Please design the cover for the bearing housing where a shredder's shaft comes out to its coupling. It keeps grease in and wet dust out, and in one housing it also locates the bearing outward. Quantity: 80 a year.

All distances are from the housing's outer face.
- Housing: 260 outside, bore 215.03, six M10 threads on a 238 circle.
- Located bearing: a ring 214 x 196 against its outer ring lies 8.5 in. In the other housing the bearing's outer ring lies 12.5 in and must float. Rollers and cage turn within 191 across.
- Shaft nut: 155 across, reaching 21.5 out.
- Shaft: 115 across from 25 to 53 out, turning at 15 rpm, for a lip seal 115 x 140 x 12.
- Coupling hub: 190 across, starting 55 out.

An O-ring 210 x 3 seals the bore. The cap must come off without prying.

One cap serves both housings. Its spigot reaches 8.5 in, so it stops the locating ring in one and leaves the bearing 4 mm free in the other. The nose is 196 inside, which keeps it off rollers and cage.

Grey iron, sand-cast and then turned, suits this hollow round shape at 80 a year, since it needs only a pattern. The cast room is 30 deep and tapers from 180 to 176, so the nut clears it by 8.5 at its end and about 11 around.

The lip seal goes in from inside against a 4 mm shoulder, so grease can't push it out. The cap ends 46 out, 9 short of the coupling hub.

The O-ring groove has a floor of 210.2. In the 215.03 bore that leaves 2.4 for a 3 mm cord, about 19% squeeze. The flange is 14 thick with six 11 mm holes, and two M10 threads between them take screws that push the cap off.

The part in CadQuery (millimetres):

```python
"""Open cap."""

from math import cos, radians, sin
import cadquery as cq

HEAD_L = 1340
CUTTERS = 13
CUTTER_T = 40
SPACER_T = 42
STACK_PITCH = CUTTER_T + SPACER_T
STACK_START = -CUTTERS * STACK_PITCH / 2 + (SPACER_T - CUTTER_T) / 4  # each cutter faces the middle of a spacer
DISC_T = 20
SLEEVE_L = 92
SLIDE_FIT = 0.05
BEARING_OD = 215
BEARING_B = 58
HEX_START = STACK_START - DISC_T
SEAL_LAND_D = 115
HOUSING_D = 260
HOUSING_OUT = 45
THIN_RING_T, THICK_RING_T = 3, 4
HOUSING_SHOULDER = SLEEVE_L - HEX_START - THIN_RING_T - HEAD_L / 2  # from the bearing plate's outer face
CAP_FLANGE_T, CAP_D, CAP_H, CAP_ROOM_D, CAP_ROOM_H, CAP_PCD = 14, 205, 46, 180, 30, 238
CAP_NOSE = HOUSING_SHOULDER + THIN_RING_T + BEARING_B + THICK_RING_T - HOUSING_OUT
ABUTMENT_D = 196  # bears on the outer ring only
OUTER_SEAL = (SEAL_LAND_D, 140, 12)
SEAL_BACK_GAP = 3
O_RING_GROOVE = (210.2, -6, -1.85)
CLEAR = {4: 4.5, 5: 5.5, 6: 6.6, 8: 9, 10: 11, 12: 13.5, 16: 17.5, 20: 22}


def polar(r, angle):
    return r * cos(radians(angle)), r * sin(radians(angle))


def circle_of(pcd, count, start=0):
    return [polar(pcd / 2, start + 360 * k / count) for k in range(count)]


CAP_SCREWS = circle_of(CAP_PCD, 6)
CAP_PUSH_OFFS = circle_of(CAP_PCD, 2, 90)


def rims(*corners):
    """Picks the circular edges at (diameter, z) corners."""
    return lambda e: e.geomType() == "CIRCLE" and any(
        abs(e.radius() - d / 2) < 1e-3 and abs(e.Center().z - z) < 1e-3 for d, z in corners
    )


def ring_groove(floor_d, z0, z1):
    """A groove in a bearing's seat, or in a spigot that fits it."""
    return cq.Workplane("XY", origin=(0, 0, z0)).circle(BEARING_OD / 2).circle(floor_d / 2).extrude(z1 - z0)


def drill(d, depth, at):
    return cq.Workplane("XY").pushPoints(at).circle(d / 2).extrude(depth)


CAP_ROOM = [(CAP_ROOM_D - 4, CAP_ROOM_H), (CAP_ROOM_D, 0)]  # as cast
spigot = BEARING_OD - 2 * SLIDE_FIT


def cap_section(middle):
    """The flange bears on z = 0."""
    return [(ABUTMENT_D, CAP_NOSE), (spigot, CAP_NOSE), (spigot, 0), (HOUSING_D, 0), (HOUSING_D, CAP_FLANGE_T),
            (CAP_D, CAP_FLANGE_T), (CAP_D, CAP_H), *middle, *CAP_ROOM]


def open_cap_section():
    shaft, seal_d, seal_w = OUTER_SEAL
    throat, floor = shaft + 2 * SEAL_BACK_GAP, CAP_ROOM_H + seal_w
    return cap_section([(throat, CAP_H), (throat, floor), (seal_d, floor), (seal_d, CAP_ROOM_H + 2), (seal_d + 2, CAP_ROOM_H)])


section = open_cap_section()

cap = (
    cq.Workplane("XZ")
    .polyline([(d / 2, z) for d, z in section])
    .close()
    .revolve(360, (0, 0, 0), (0, 1, 0))
)
cap = cap.edges().filter(rims((spigot, 0))).fillet(1.5)
cap = cap.edges().filter(rims((CAP_D, CAP_FLANGE_T))).fillet(4)
cap = cap.edges().filter(rims(CAP_ROOM[0])).fillet(6)
cap = cap.edges().filter(rims((spigot, CAP_NOSE), (HOUSING_D, 0), (HOUSING_D, CAP_FLANGE_T))).chamfer(1)
cap = cap.edges().filter(rims((CAP_D, CAP_H))).chamfer(5)

cap = cap.cut(ring_groove(*O_RING_GROOVE))
cap = cap.cut(drill(CLEAR[10], CAP_FLANGE_T, CAP_SCREWS))
cap = cap.cut(drill(10, CAP_FLANGE_T, CAP_PUSH_OFFS))  # M10

result = cap
```
